Eight contact springs of a network jack must be held in place while they are soldered to a 1.6 mm board. With the board's front face as datum, their roots (1.1 × 0.4 mm) stand at x = 4.1 mm, y = 4.59, 2.55, 0.51 and -1.53 mm, and at x = 5.3 mm with those y values reversed in sign. The board has 1.0 mm holes at x = 0, y = ±3.7 mm; four contact tails poke 0.7 mm through it at x = -5.0, y = ±2.7 and ±5.9 mm. The housing gives a room 13.9 × 12.2 mm, centred on the datum, and two channels of 1.6 × 2.0 mm at x = -6.3, y = ±5.43 mm. In these lie a door's 1.2 mm pivots, 14.5 mm in front of the board and 5.3 to 6.2 mm from the middle, which must not lift out. Between x = -2.2 and 1.8 mm, two snap hooks of the terminal block behind the board reach 3 mm in front of it, and bend inward to y = ±4.7 mm as they go in. UL 94 V-0; 2,000,000 a year.

Solder heat rules out polycarbonate here, so the carrier is moulded in glass-filled PBT, V-0. It is a 1.2 mm plate whose slots are 0.08 mm narrower than the spring roots and so grip them. The plate is 9 mm wide, which clears the bent hooks by 0.2 mm, and wings widen it to 11.9 mm where the outer springs need material around them. Two 1.08 mm pegs press into the board's holes, and two 1.4 mm holes clear the inner tails that come through; the outer two pass beside the plate.

Since the channels already lead to the door's pivots, two legs run down them. They guide the whole unit into the housing, and their toes, 0.8 mm wide at the tip, stop 0.1 mm above the pivots, which locks the hinge without another piece. Slots, holes and legs all lie along one pull of the mould.

The model, in CadQuery:

```python
"""Carrier. The board's front face lies at z = 16, and the legs run from it toward z = 0."""

import cadquery as cq

DRAFT = 0.5
PLAY = 0.1
SEAM = 16
PITCH = 1.02
PINS = [(3.5 - k) * PITCH for k in range(8)]
HINGE_X = -6.3
HINGE_Z = 1.5
WINDOW_H = 3.5
PIVOT_D = 1.2
ROW_MID = 1.4
ROW_X = 6.4
PAIR_Y = 4.3
SLOT_PITCH = 3.2
SLOTS = [pair * PAIR_Y + wire * SLOT_PITCH / 2 for pair in (-1, 1) for wire in (-1, 1)]
BOARD_T = 1.6
FORK_HOLE = 1.2
SPRING_T = 0.4
ROOT_W = 1.1
SHORT, LONG = (4.1, 13.6, PITCH), (5.3, 12.6, -PITCH)  # x of a spring's root, z of its foot (not used here), and the root's sidestep in y from its place in PINS
CARRIER_X0, CARRIER_X1, CARRIER_W, CARRIER_Z, WING_X, WING_W, GRIP = -6.85, 6.6, 9, 14.8, 2.6, 11.9, 0.08
LEG_T, LEG_W, LEG_Y, TOE_W = 1.4, 1.8, 5.43, 1
PEG_D, PEGS = 1.0, [(0, 3.7), (0, -3.7)]
SPRING_TAILS = [(x, y + step) for y, (x, _, step) in zip(PINS, 4 * [SHORT, LONG])]
FORK_ROWS = (ROW_MID + ROW_X, ROW_MID - ROW_X)


def drafted(x0, x1, width, z0, z1, ys=(0,)):
    """Blocks that have their size at z0 and narrow toward z1 by the draft."""
    return (
        cq.Workplane(cq.Plane((0, 0, z0), (1, 0, 0), (0, 0, z1 - z0)))
        .pushPoints([((x0 + x1) / 2, y if z1 > z0 else -y) for y in ys])
        .rect(abs(x1 - x0), width)
        .extrude(abs(z1 - z0), taper=DRAFT)
    )


toe_y = LEG_Y + (LEG_W - TOE_W) / 2

# Plate, with wings for the outer springs and for the legs
carrier = drafted(CARRIER_X0, CARRIER_X1, CARRIER_W, SEAM, CARRIER_Z)
carrier = carrier.union(drafted(WING_X, CARRIER_X1, WING_W, SEAM, CARRIER_Z))

# Two legs lead it into the housing, and their toes shut the door's pivots in; two pegs are pressed into the board
legs = drafted(HINGE_X - LEG_T / 2, HINGE_X + LEG_T / 2, LEG_W, SEAM, WINDOW_H, (LEG_Y, -LEG_Y))
toes = drafted(HINGE_X - LEG_T / 2, HINGE_X + LEG_T / 2, TOE_W, SEAM, HINGE_Z + PIVOT_D / 2 + PLAY, (toe_y, -toe_y))
carrier = carrier.union(legs).union(toes)
carrier = carrier.union(drafted(CARRIER_X0, HINGE_X + LEG_T / 2, 2 * LEG_Y, SEAM, CARRIER_Z))
pegs = (
    cq.Workplane("XY", origin=(0, 0, SEAM))
    .pushPoints(PEGS)
    .circle((PEG_D + GRIP) / 2)
    .extrude(BOARD_T)
    .edges(">Z")
    .chamfer(2 * PLAY)
)
carrier = carrier.union(pegs)

# A slot that grips each spring's root, and holes for the two inner contact tails
slots = (
    cq.Workplane("XY", origin=(0, 0, SEAM))
    .pushPoints(SPRING_TAILS)
    .rect(SPRING_T + PLAY / 2, ROOT_W - GRIP)
    .extrude(CARRIER_Z - SEAM)
)
holes = (
    cq.Workplane("XY", origin=(0, 0, SEAM))
    .pushPoints([(FORK_ROWS[1], y) for y in SLOTS[1:3]])
    .circle(FORK_HOLE / 2 + PLAY)
    .extrude(CARRIER_Z - SEAM)
)
result = carrier.cut(slots).cut(holes)
```
